Small air cylinders push workpieces in a robot cell, and each needs a holder that keeps it parallel to a flat seat. The cylinder's axis runs 18 mm above the seat. Its body is 18 mm across; in front is a threaded nose, M10 × 1 and 12 mm long, which takes a nut 4 mm thick. In the seat are two M4 threads, 11 mm to each side of the axis, and their screws have to be driven from above. The cylinder pushes and pulls with 70 N over a 15 mm stroke, thousands of times a shift. Fitters want to turn its air ports to any side. The cells need 1,000 holders a year, used indoors and dry.

The nose gives the simplest hold: it passes through a plate and the nut clamps it, so the ports can face any way. The 12 mm nose less the 4 mm nut leaves 8 mm, and that is the plate's thickness.

The block is 30 mm wide and 28 mm high, with a 10.2 mm hole 18 mm above its foot. Two 4.5 mm holes run down its whole height, so long M4 screws clamp it from above without feet or a bracket. Beside each screw 1.75 mm of metal remains front and back, and 3.65 mm towards the nose.

At the foot, 70 N × 18 mm is 1.3 N m. On the 21 mm of width that the screw holes leave, that gives about 6 MPa, little for 6061-T6 even with endless strokes. It is milled from plate, and the holes are drilled in a jig.

The model, in FreeCAD:

```python
"""Cylinder mount."""

import FreeCAD as App
import Part
from FreeCAD import Vector

Y, Z = Vector(0, 1, 0), Vector(0, 0, 1)

CLEARANCE = {3: 3.4, 4: 4.5, 5: 5.5, 6: 6.6, 8: 9, 10: 11}  # ISO 273
CLAMP_SCREWS, CLAMP_AXIS, CLAMP_SIZE = [Vector(-11, 0, 0), Vector(11, 0, 0)], 18, (30, 8, 28)


def drilled(shape, at, out, d, depth):
    return shape.cut([Part.makeCylinder(d / 2, depth, point, -out) for point in at])


width, thickness, height = CLAMP_SIZE
p = Part.makeBox(width, thickness, height, Vector(-width / 2, -thickness / 2, 0))
p = drilled(p, CLAMP_SCREWS, -Z, CLEARANCE[4], height)
p = drilled(p, [Vector(0, thickness / 2, CLAMP_AXIS)], Y, 10.2, thickness)

result = p
Part.show(result)
```
